A drone's front arm is a channel open below, and needs a closure that also holds the aircraft off the ground, 47 mm under the motor's mounting face. Measured from the hinge axis and from that face, the channel is 7.6 mm wide inside at the neck, 10.9 mm from 30 to 62 mm out (4.6 mm ahead of the centre line and 6.3 mm behind it), and ends in an 18.8 mm round cup at 74.5 mm, with a toe that narrows from 12.6 mm at 81.5 mm to 9.1 mm at its end, 86.6 mm out; its lower edge lies 6.8 mm down as far as 14 mm out, 10.2 mm down from 21 mm and 10.5 mm at the end, bosses for 1.4 mm screws stand 2.4 mm inside that edge at 26 and 57 mm, and at 80.8 mm a socket of 8.2 x 6.8 mm runs up to a ledge 3.65 mm below the face. The drone's body hides the first 9 mm, a guard with an opening 8.4 mm wide at 85.1 mm out is drawn down past the foot, a hard landing puts 7 N on it, and we need 200,000 a year.

One ABS moulding does both jobs: a 1.0 mm plate that lies flush in the channel with 0.15 mm of play, and a leg that grows out of it. A separate leg would need its own fastening.

The landing load must not hang on two 1.4 mm screws. So the leg runs on above the plate as a spigot that ends 3.7 mm below the motor's face, right under the socket's ledge. The load goes straight into the arm, and the socket's sides take the bending.

The leg tapers from 7.8 x 6.4 mm to 5.2 x 4.4 mm, which lets it leave the mould and pass through the guard. Solid, it would sink and cool slowly, so it is cored from above to walls of 1.0 to 1.1 mm, down to 4 mm from the sole. Its thinnest hollow section has some 15 mm2, and 7 N gives 0.5 MPa. Cups round the two screw holes sink the heads.

CAD program (FreeCAD, mm):

```python
"""Front right cover."""

import math

import FreeCAD as App
import Part
from FreeCAD import Vector

SLOPE, RIB_SLOPE = (math.tan(math.radians(a)) for a in (1, 0.6))  # draft of walls; of ribs, bosses and bores
THIN = 0.9
CLEAR = {1.4: 1.6}
FRONT = dict(z=47, length=74.5)
# along the arm: station, width ahead, width behind, lower edge
FRONT["rows"] = [(0, 4.7, 4.7, -6.8), (12, 4.7, 4.7, -6.8), (14, 4.7, 4.9, -6.8), (21, 4.7, 5.7, -10.2), (24.5, 4.7, 6.1, -10.2),
                 (30, 5.5, 7.2, -10.2), (62, 5.5, 7.2, -10.5), (69, 6.8, 7.2, -10.5)]
FRONT["screws"] = (26, 57)  # cover screws along the arm
FRONT["cover"] = 9.5  # the cover begins clear of the shell, and comes off by its two screws
COVER_PAD = (38, 50, 2.5, 0.5)  # shallow pad under each arm: from, to, half width, height
SEAT_R, SEAT_H, SEAT_FLOOR = 10.3, 10.5, 1.2
TOE = [(3, -8.6, 0.5), (13, -5.2, 2), (13, 5.2, 2), (3, 8.6, 0.5)]  # bulge at the arm's tip, from the rotor axis
TOE_TOP = -2.6
LEG_AT, LEG_TOP, LEG_TIP = 6.3, (7.8, 6.4), (5.2, 4.4)
SPIGOT_TOP = -3.7


def shifted(corners, dx=0, dy=0):
    return [(x + dx, y + dy, r) for x, y, r in corners]


def rect(x0, x1, y0, y1, r=0):
    return [(x0, y0, r), (x1, y0, r), (x1, y1, r), (x0, y1, r)]


def around(x, y, w, h, r=0):
    return rect(x - w / 2, x + w / 2, y - h / 2, y + h / 2, r)


def bends(corners):
    """Each corner of a closed outline with the ways into and out of it, and the angle through which it turns."""
    points = [Vector(x, y, 0) for x, y, _ in corners]
    for before, p, after, corner in zip(points[-1:] + points[:-1], points, points[1:] + points[:1], corners):
        u, v = (p - before).normalize(), (after - p).normalize()
        yield p, u, v, math.atan2(u.cross(v).z, u.dot(v)), corner[2]


def inside(corners, by):
    """The anticlockwise outline (x, y, corner radius) moved inward."""
    out = []
    for p, u, v, turn, r in bends(corners):
        q = p + Vector(0, 0, 1).cross(u + v).normalize() * (by / math.cos(turn / 2))
        out.append((q.x, q.y, r and max(r - by * math.copysign(1, turn), 0.15)))
    return out


def ring(corners, z=0):
    """The outline as a wire of lines and arcs at height z."""
    arcs, up = [], Vector(0, 0, z)
    for p, u, v, turn, r in bends(corners):
        reach = r * abs(math.tan(turn / 2))
        crest = p + (v - u).normalize() * (r / math.cos(turn / 2) - r) if r else p
        arcs.append((p - u * reach + up, crest + up, p + v * reach + up, r))
    edges = []
    for (start, crest, end, r), following in zip(arcs, arcs[1:] + arcs[:1]):
        if r:
            edges.append(Part.Arc(start, crest, end).toShape())
        edges.append(Part.LineSegment(end, following[0]).toShape())
    return Part.Wire(edges)


def stack(corners, *levels):
    """A body through the outline at levels (z, inset)."""
    return Part.makeLoft([ring(inside(corners, by), z) for z, by in sorted(levels)], True, True)


def drafted(corners, z0, z1, by=0, slope=SLOPE):
    """The outline at z0, narrowing toward z1."""
    return stack(corners, (z0, by), (z1, by + abs(z1 - z0) * slope))


def peg(x, y, z0, z1, d):
    """A round boss or pin of diameter d at z0, narrowing up to z1."""
    return Part.makeCone(d / 2, d / 2 - (z1 - z0) * SLOPE, z1 - z0, Vector(x, y, z0))


ARM_LOW = -16  # the arms' bodies reach below their lower edge, which is cut last


def corners_only(points):
    """An outline without the points that lie on its straights."""
    return [(p.x, p.y, 0) for p, _, _, turn, _ in bends([(x, y, 0) for x, y in points]) if abs(turn) > 0.02]


def arm_body(arm, by):
    """The beam, the motor seat and the toe; by is the depth under the skin."""
    low, length, rows = ARM_LOW, arm["length"], arm["rows"]
    plan = corners_only([(s, -ahead) for s, ahead, _, _ in rows] + [(s, behind) for s, _, behind, _ in reversed(rows)])
    plan = [(x + by * ((x == rows[-1][0]) - (x == 0)), y, r) for x, y, r in plan]
    beam = drafted(plan, low, -by, by + (low + 7) * SLOPE)
    floor = -SEAT_FLOOR * by / THIN
    seat = peg(length, 0, low + by, floor, 2 * (SEAT_R - by - (low + by + SEAT_H) * SLOPE))
    toe = stack(shifted(TOE, length), (low + by, by + (low + by + SEAT_H) * SLOPE), (TOE_TOP - 0.7 - 0.4 * by, by + 0.13))
    return beam.multiFuse([seat, toe])


def underside(arm, lift=0.0):
    """The arm's lower edge from root to tip."""
    rows = [(s, bottom + lift) for s, _, _, bottom in arm["rows"]]
    turns = [b for a, b, c in zip(rows, rows[1:], rows[2:]) if abs((b[1] - a[1]) * (c[0] - b[0]) - (c[1] - b[1]) * (b[0] - a[0])) > 1e-6]
    return [(-60, rows[0][1]), *turns, (160, rows[-1][1])]


def under_arm(arm, lift=0.0):
    profile = [(-60, -90), (160, -90), *reversed(underside(arm, lift)), (-60, -90)]
    face = Part.Face(Part.makePolygon([Vector(x, -60, z) for x, z in profile]))
    return face.extrude(Vector(0, 120, 0))


def height_at(line, s):
    return next(z0 + (z1 - z0) * (s - s0) / (s1 - s0) for (s0, z0), (s1, z1) in zip(line, line[1:]) if s0 <= s < s1)


def bottom_at(arm, s):
    return height_at(underside(arm), s)


COVER_T, CUP_H = 1.0, 2.4


def leg_plan(arm):
    return around(arm["length"] + LEG_AT, 0, *LEG_TOP, 2.4)


def leg_body(arm, by=0.0, sole=0.0):
    """A front leg, and what lies a depth under its skin and above its sole."""
    top, tip = inside(leg_plan(arm), by), inside(around(arm["length"] + LEG_AT, 0, *LEG_TIP, 1.8), by)
    z = sole - arm["z"]
    return Part.makeLoft([ring(inside(tip, 0.5), z), ring(tip, z + 0.6), ring(top, 0.5 + 1.5 * by - SEAT_H)], True, True)


def make_front_right_cover():
    arm = FRONT
    cover = arm_body(arm, THIN + 0.15).common(under_arm(arm, COVER_T))
    cover = cover.cut(under_arm(arm))
    cover = cover.cut(Part.makeBox(arm["cover"] + 10, 20, 25, Vector(-10, -10, -20)))

    s0, s1, half, height = COVER_PAD
    z = max(bottom_at(arm, s0), bottom_at(arm, s1)) + 0.3
    pad = drafted(rect(s0, s1, -half, half, 1.5), z, z - 2, -0.3, slope=0.6)
    cover = cover.fuse(pad.cut(under_arm(arm, -height)))

    for s in arm["screws"]:
        z = bottom_at(arm, s)
        cover = cover.fuse(peg(s, 0, z + 0.5, z + CUP_H, 5))
        cover = cover.cut(peg(s, 0, z - 1, z + CUP_H - 1, 3.08))
        cover = cover.cut(peg(s, 0, z, z + CUP_H + 1, CLEAR[1.4] + 0.08))

    spigot = drafted(leg_plan(arm), 0.6 - SEAT_H, SPIGOT_TOP, -0.18, RIB_SLOPE)
    cover = cover.fuse(leg_body(arm)).fuse(spigot)
    cover = cover.cut(leg_body(arm, 0.95, 4))
    cover = cover.cut(drafted(leg_plan(arm), SPIGOT_TOP + 1, 1.2 - SEAT_H, 0.86, RIB_SLOPE))
    return cover.removeSplitter()


result = make_front_right_cover()
Part.show(result)
```
